At the rear of a joint motor's hollow shaft, one part must clamp the rotor's stack and carry the magnet that the motor's angle sensor reads. Datum: the magnet's rear face, forward positive.

- Ring magnet: 18 × 12 × 2, 14 poles, from 0 to 2, glued on. It must sit square and centred; the sensor is 0.6 behind it.
- Shaft: M6 × 0.5 from 2.85 to 6.15.
- Bearing: its inner ring's face is at 6.35, bore 6, land 7.8. Only that ring may be touched; the outer one stands still.
- A second magnet in a 3.5 mm holder turns on the axis from 0 to 2.5 at another speed and must pass freely. It comes in from the front, after the nut is tightened.
- Fixed housing: 22 across. The tightening tool can come only from behind.
- Up to 2,664 rpm; a spring loads the bearing with 20 N.
- 1,500 a year.

Steel here would draw the ring magnet's field away from the sensor, so the nut is 6061. The 20 N spring adds little to the clamping load on the aluminium thread, and about six turns of M6 × 0.5 engage. Medium thread locker keeps the nut, and with it the magnet's angle, from shifting on the shaft.

The magnet sits on a spigot of 11.95 × 2 against a 15 mm shoulder, which backs it over 1.2 mm between their broken edges. Thread and spigot are cut in one chucking, so the magnet runs true to the shaft.

At the front a nose of 7.8, standing 0.5 forward, presses on the bearing's inner ring alone and keeps the 15 mm body off the outer one.

There is no room for flats outside once the magnet is on, so the key goes inside: a broached hexagon 8 across flats and 2.2 deep. Its corners are 9.2 across, leaving 1.35 of wall in the spigot. Behind the thread the bore is 8.1, which clears the 3.5 mm holder on the axis by 2.3 all round.

The model, in FreeCAD:

```python
"""Rotor nut."""

import math

import FreeCAD as App
import Part
from FreeCAD import Vector

EDGE, LEAD_IN, BREAK = 0.5, 0.3, 0.15
GLUE_GAP = 0.05
GAP, END_PLAY = 0.3, 0.1  # between pieces that pass each other, and of gears elsewhere in the motor; here they only help to set the nut's length and where its thread starts
BODY_L = 40
BOSS_H = 5
NECK_H = 6
COVER_T = 3
FLANGE_T = 1.7
FLANGE_PROUD = 0.5
FIRST_FACE = 3
SECOND_FACE = 7
SHIM_T = 0.2
HUB_SHIM_T = 0.3
FIRST_FLOAT = 0.3
POST_H = SECOND_FACE + 2 * SHIM_T + END_PLAY
PLATE_T = 2
RETAINER_T = 0.8
SPIDER_T = 2
GEAR_COVER_T = 0.5
GEAR_COVER_GAP = 0.4
OUTPUT_BEARING_WIDTH = 4  # 6706
ROTOR_BEARING_BORE, ROTOR_BEARING_WIDTH = 6, 4  # MF126
INNER_SHIM_T, PRELOAD, NIP = 0.3, 0.06, 0.03
CARRIER_SHOULDER = RETAINER_T + PRELOAD / 2
CARRIER_L = CARRIER_SHOULDER + 2 * OUTPUT_BEARING_WIDTH + INNER_SHIM_T - NIP
SPACER_L, SPACER_D = 1.5, 7.8
HUB_T = 2.7
SHAFT_THREAD_L = 3.5
RING_MAGNET_BORE = 12
RING_MAGNET_T = 2
NUT_D, NUT_KEY, NUT_KEY_DEPTH, NUT_NOSE_L = 15, 8, 2.2, 0.5
SENSOR_T = 0.85
SENSOR_GAP = 0.6
BOARD_T = 1.2
BOARD_BELOW = 3
Z_SHOULDER = COVER_T + NECK_H
Z_FRONT = Z_SHOULDER + BODY_L
Z_FACE = Z_FRONT + BOSS_H + FLANGE_PROUD
Z_FLANGE = Z_FACE - FLANGE_T
Z_CARRIER = Z_FLANGE - CARRIER_L
Z_PLATE = Z_CARRIER - POST_H - PLATE_T
Z_SPIDER = Z_PLATE - GAP - SPIDER_T
Z_RING = Z_SPIDER - SHIM_T - FIRST_FACE - FIRST_FLOAT
Z_HUB = Z_RING - GEAR_COVER_T - GEAR_COVER_GAP - HUB_T
Z_FRONT_BEARING = Z_HUB - HUB_SHIM_T - ROTOR_BEARING_WIDTH
Z_REAR_BEARING = Z_FRONT_BEARING - SPACER_L - ROTOR_BEARING_WIDTH
Z_SHAFT = Z_REAR_BEARING - SHAFT_THREAD_L
Z_BOARD = COVER_T + BOARD_BELOW
Z_MAGNETS = Z_BOARD + BOARD_T + SENSOR_T + SENSOR_GAP


def half_section(*corners):
    """Corners (diameter, z) or (diameter, z, chamfer) of a turned piece, as points (radius, z)."""
    spots, points = [Vector(c[0] / 2, c[1], 0) for c in corners], []
    for k, (corner, spot) in enumerate(zip(corners, spots)):
        neighbours = (spots[k - 1], spots[(k + 1) % len(spots)])
        points += [spot + (n - spot).normalize() * corner[2] for n in neighbours] if len(corner) > 2 else [spot]
    return [(round(p.x, 4), round(p.y, 4)) for p in points]


def turned(section):
    """A half section, revolved about z."""
    points = [Vector(r, 0, z) for r, z in section]
    face = Part.Face(Part.makePolygon(points + points[:1]))
    return face.revolve(Vector(0, 0, 0), Vector(0, 0, 1), 360)


NUT_L, NUT_THREAD_FROM, NUT_BORE = Z_REAR_BEARING - Z_MAGNETS, Z_SHAFT - Z_MAGNETS, NUT_KEY + 0.1
NUT_SECTION = half_section(
    (NUT_BORE, 0, LEAD_IN), (RING_MAGNET_BORE - GLUE_GAP, 0, LEAD_IN), (RING_MAGNET_BORE - GLUE_GAP, RING_MAGNET_T), (NUT_D, RING_MAGNET_T, BREAK),
    (NUT_D, NUT_L - NUT_NOSE_L, EDGE), (SPACER_D, NUT_L - NUT_NOSE_L), (SPACER_D, NUT_L),
    (ROTOR_BEARING_BORE, NUT_L), (ROTOR_BEARING_BORE, NUT_THREAD_FROM), (NUT_BORE, NUT_THREAD_FROM))

key_r = NUT_KEY / 2 / math.cos(math.pi / 6)
hexagon = [Vector(key_r * math.cos(k * math.pi / 3), key_r * math.sin(k * math.pi / 3), 0) for k in range(6)]
key = Part.Face(Part.makePolygon(hexagon + hexagon[:1])).extrude(Vector(0, 0, NUT_KEY_DEPTH))

nut = turned(NUT_SECTION).cut(key)

result = nut
Part.show(result)
```
